This is the cover round the nose of a floor scrubber, below the body. It hides the castor and carries the bumper. 300 a year.

From the floor under the drive axle (x right, y forward, z up): the side skirts end at y=215, and the surface must run on flush from them. There they lean in 3° and are widest, 612, at their hem at z=50. The chassis plate's underside is at z=211. Four M6 bolts, at about x=±103, y=473 and x=±253, y=341, come up from below and hold the body as well.

The castor sweeps a 68 radius about x=0, y=437, up to z=75. A bumper strip is glued on round the front at z=70 to 110, with its lead at x=−90, z=90. A bump puts about 200 N on it. Splashes, detergent and kicks are normal.

The surface has to match its neighbours exactly. The surest way is to vacuum form the whole skirt as one tub and saw it into pieces, so one cheap tool serves them all. The 3° lean is also the draft that frees the tub from its tool.

The material is ABS, which stands knocks and detergent and gives the glued bumper a smooth face. The tub has about twice the area of the sheet that is drawn into it, so a wall of 3 mm on average takes 6 mm sheet.

The piece starts at y=216.5, leaving a 1.5 seam to the side skirts, and runs to y=518 at the hem. That is about 12 clear of the castor when it swings forward.

By itself the wall is too soft for the bump. The bumper's middle hangs 121 below the chassis plate, and the nose is nearly flat there: a strip 3 thick and as much as 500 wide (E about 2200 MPa) would bend 200 × 121³ / (3 × 2200 × 1125), about 48, under 200 N. The corners help, but not enough. So the chassis's designer is asked for an aluminium rail 8 thick and 25 deep, cut to the wall's inner curve, to back it at z=96 to 104 from x=−250 to 250, on two brackets at x=±70 from the castor's steel mount. Pushed at one end, 180 beyond its bracket, the rail (E about 69000) gives 200 × 180² × (180 + 140) / (3 × 69000 × 10417), about 1. The bumper's middle is 10 below the rail's, and there even a strip of wall 100 wide gives only 200 × 10² × (3 × 111 + 4 × 10) / (12 × 2200 × 225), about 1.3. The rail clears both the castor and the bumper's lead, and the four bolts still go in behind it. The model doesn't have the rail or its brackets yet, and it must have them before the skirt is made.

At the top the wall rounds over into a lip under the chassis plate. The four bolts clamp it there through 10 mm holes, which let body and skirt shift against the steel as they warm. The lip leaves 10 mm of plastic inside each hole.

The only other opening is a 6 mm hole for the bumper's lead.

The part in CadQuery (millimetres):

```python
"""Front skirt."""

import math
import cadquery as cq

SIDES = (1, -1)  # right, left
RING_POINTS = 64
COVER_WALL = 3
COVER_PLAY = 0.1
FOOT_Z = 215
FOOT = (287, -249, 500, 4)  # half width, rear, front, fullness
FOOT_FLANGE = 40
SKIRT, SKIRT_Z, SKIRT_DRAFT, SKIRT_SHOULDER = (306, -260, 518, 4.2), 50, 3, 27
SKIRT_SEAM = 215
SEAM_GAP = 1.5
PLATE = 4  # chassis steel
UNDER_Z = FOOT_Z - PLATE
SKIRT_TOP = UNDER_Z - COVER_PLAY
FOOT_HOLE = 10
FOOT_BOLTS = [(s * x, y) for x, y in ((253, 341), (103, 473)) for s in SIDES]
BUMPER_Z = (70, 110)


def plan_point(plan, k):
    """Point k of a plan, and its outward normal."""
    half, rear, front, n = plan
    turn, long = math.tau * (k / RING_POINTS + 1 / 8), (front - rear) / 2
    c, s = math.cos(turn), math.sin(turn)
    r = (abs(c) ** n + abs(s) ** n) ** (-1 / n)
    out = cq.Vector(math.copysign(abs(c) ** (n - 1), c) / half, math.copysign(abs(s) ** (n - 1), s) / long, 0)
    return cq.Vector(half * r * c, rear + long + long * r * s, 0), out.normalized()


def plan_ring(plan, z, off=0):
    points = (plan_point(plan, k) for k in range(RING_POINTS))
    return [p + out * off + cq.Vector(0, 0, z) for p, out in points]


def hoop(points):
    edge = cq.Edge.makeSpline(points, periodic=True, parameters=list(range(len(points) + 1)))
    return cq.Wire.assembleEdges([edge])


def blend(start, corner, end):
    """Rings on the curve that rounds a corner ring."""
    return [[a * (1 - t) ** 2 + b * (2 * t * (1 - t)) + c * t ** 2 for a, b, c in zip(start, corner, end)] for t in (i / 5 for i in range(6))]


def level(ring):
    return [cq.Vector(p.x, p.y, ring[0].z) for p in ring]


def lofted(*zones):
    """A solid through zones of rings: smooth within a zone, creased between zones, flat at both ends."""
    faces, last = [cq.Face.makeFromWires(hoop(zones[0][0]))], []
    for zone in zones:
        rings = last + zone[:-1] + [level(zone[-1])]
        loft = cq.Solid.makeLoft([hoop(ring) for ring in rings])
        faces += [face for face in loft.Faces() if face.geomType() != "PLANE"]
        last = rings[-1:]
    faces.append(cq.Face.makeFromWires(hoop(last[0])))
    return cq.Solid.makeSolid(cq.Shell.makeShell(faces)).fix()


def inset_zones(wall, *zones):
    """The zones of the face that lies one wall inside, mitred at the creases."""
    rings, up = [ring for zone in zones for ring in zone], cq.Vector(0, 0, 1)

    def inner(i, k):
        p, run = rings[i][k], rings[i][(k + 1) % RING_POINTS] - rings[i][k - 1]
        below = run.cross(p - rings[i - 1][k]).normalized() if i else up * -1
        above = run.cross(rings[i + 1][k] - p).normalized() if i + 1 < len(rings) else up
        return p - (below + above) * (wall / (1 + below.dot(above)))

    moved = ([inner(i, k) for k in range(RING_POINTS)] for i in range(len(rings)))
    return [[next(moved) for _ in zone] for zone in zones]


def skirt_ring(z):
    """Points round the skirt's drafted wall."""
    return plan_ring(SKIRT, z, -(z - SKIRT_Z) * math.tan(math.radians(SKIRT_DRAFT)))


# the skirts are formed as one tub
side, corner = skirt_ring(SKIRT_TOP - 24), skirt_ring(SKIRT_TOP)
shoulder = blend(side, corner, plan_ring(SKIRT, SKIRT_TOP, -SKIRT_SHOULDER))[1:]
zones = [skirt_ring(SKIRT_Z - 45), side], shoulder
outside = lofted(*zones)
inside = lofted(*inset_zones(COVER_WALL, *zones))

foot_opening = cq.Solid.extrudeLinear(
    hoop(plan_ring(FOOT, UNDER_Z - 2 * COVER_WALL, -FOOT_FLANGE)), [], cq.Vector(0, 0, 4 * COVER_WALL)
)
foot_holes = (
    cq.Workplane("XY", origin=(0, 0, UNDER_Z - 5))
    .pushPoints(FOOT_BOLTS)
    .circle(FOOT_HOLE / 2)
    .extrude(FOOT_Z - UNDER_Z + 5)
)
# its hole ends 3 below the rail that the chassis still needs, to back the wall
bumper_lead = cq.Workplane("XZ", origin=(-90, SKIRT[2] + 5, sum(BUMPER_Z) / 2)).circle(3).extrude(20)
front = cq.Workplane("XY", origin=(0, SKIRT_SEAM + SEAM_GAP, SKIRT_Z)).box(
    640, 550 - SKIRT_SEAM - SEAM_GAP, 200, centered=(True, False, False)
)

result = (
    cq.Workplane(obj=outside)
    .cut(cq.Workplane(obj=inside))
    .cut(cq.Workplane(obj=foot_opening))
    .intersect(front)
    .cut(foot_holes)
    .cut(bumper_lead)
)
```
